A robot wrist's brake wheel is gripped between two friction linings so that it slips at 0.7 N m, and this piece presses the upper lining, 25.5 × 35 mm and glued to it, down on the wheel with 60 N from a wave spring. It must turn with a bronze journal, 24.9 mm across with two flats 22.9 mm apart, yet slide along it as the linings wear. Between lining and nut there are 2 mm, which it shares with the spring, working at 1 mm, and a shim of 0.1 to 0.3 mm; a fixed post stands 21.5 mm from the axis, and 3,000 pieces are needed a year.

The height left over is about 0.8 mm, so a flat blank is the natural form, and a laser cuts it from sheet without a tool. Stainless 304 won't rust against a dry lining.

Outside it is 35 mm, the same as the lining, which is then backed right to its edge. That leaves 4 mm to the fixed post.

The hole copies the journal with 0.1 mm of play on each side: 25.1 mm round, with flats 23.1 mm apart. That is free enough to slide under the spring.

Half of the slip torque comes through this ring, 0.35 N m. The flats meet over a chord of about 9.8 mm, so their edges carry some 36 N each, which is little for steel of this thickness. Two flats are enough, without keys or teeth.

The model, in CadQuery:

```python
"""Small friction ring."""

import cadquery as cq

FRICTION_T = 0.8
JOURNAL_FLAT = 1

# The wheel lies between two linings and slips at 0.7 N m: twice the heaviest load, and two thirds of what the gear bears for a moment.
journal_r, friction_r = 12.45, 17.5

bore = journal_r + 0.1
hole = (
    cq.Workplane("XY")
    .circle(bore)
    .extrude(FRICTION_T)
    .intersect(cq.Workplane("XY").rect(2 * (bore - JOURNAL_FLAT), 3 * bore).extrude(FRICTION_T))
)

result = cq.Workplane("XY").circle(friction_r).extrude(FRICTION_T).cut(hole)
```
